- Outer shell of a drill chuck. The hand turns it to open and close the jaws, and it holds a split nut together. z = 0 is the rear face of the nut's gear, where the sleeve stops.
- Nut seat: 31.57 mm diameter, ground, z 0 to 6.3, with a 0.8 mm lead-in at its rear end. The gear in front is 33.4 mm across.
- Body flange: 31.44 mm diameter, ground, z 6.4 to 11.9. The sleeve turns on it.
- Open jaws reach 15.6 mm radius, as far back as z = 21.6.
- Rear cover, standing still: 33.4 mm across, inner face at z = 23.1, with a 30.9 mm lip reaching forward to z = 22.1.
- Load: about 3 N m by hand; the tightening key acts on the nut directly.
- Damp hands, dust and chips.
- The shop keeps hardened walls at 0.8 mm or more.
- 10,000 a year.

The sleeve is a thin ring that must grip two nut halves and still run true on the flange. One ground bore of 31.50 mm does both: 0.07 mm tight on the nut, 0.06 mm free on the flange.

The fit stretches the wall by 0.07 / 31.5, or up to about 470 MPa in steel. Soft C45 would yield, so the sleeve is hardened. It is turned and bored from tube, parted off, hardened, then ground inside and out. The grip carries far more than the hand's 3 N m.

The outside is 33.6 mm, a little over the gear and the cover, so the fingers meet the sleeve first. The wall is 1.05 mm. A shallow band, 8 mm wide, takes it to 0.8 mm, and it starts behind the tight seat.

The length of 22.7 mm overlaps the cover's lip by 0.6 mm and stays 0.4 mm short of its face. A 0.3 mm chamfer in the front of the bore helps it onto the nut.

The model, in FreeCAD:

```python
"""Sleeve."""

import FreeCAD as App
import Part
from FreeCAD import Vector

EDGE = 0.3
SLEEVE_D = 33.6
SLEEVE_L = 22.7
SLEEVE_BORE = 31.5  # 0.07 tight on the nut, both ground
BAND_D, BAND_Z, BAND_L = 33.1, 8.5, 8

sleeve = Part.makeCylinder(SLEEVE_D / 2, SLEEVE_L).cut(
    Part.makeCylinder(SLEEVE_BORE / 2, SLEEVE_L)
)

# both edges at the bottom, only the outer one at the top
rims = [e for e in sleeve.Edges if isinstance(e.Curve, Part.Circle)]
edges = [
    e
    for e in rims
    if e.Curve.Center.z < EDGE or e.Curve.Radius > BAND_D / 2
]
sleeve = sleeve.makeChamfer(EDGE, edges)

band_pos = Vector(0, 0, BAND_Z)
band = Part.makeCylinder(SLEEVE_D / 2 + 1, BAND_L, band_pos).cut(
    Part.makeCylinder(BAND_D / 2, BAND_L, band_pos)
)

result = sleeve.cut(band)
Part.show(result)
```
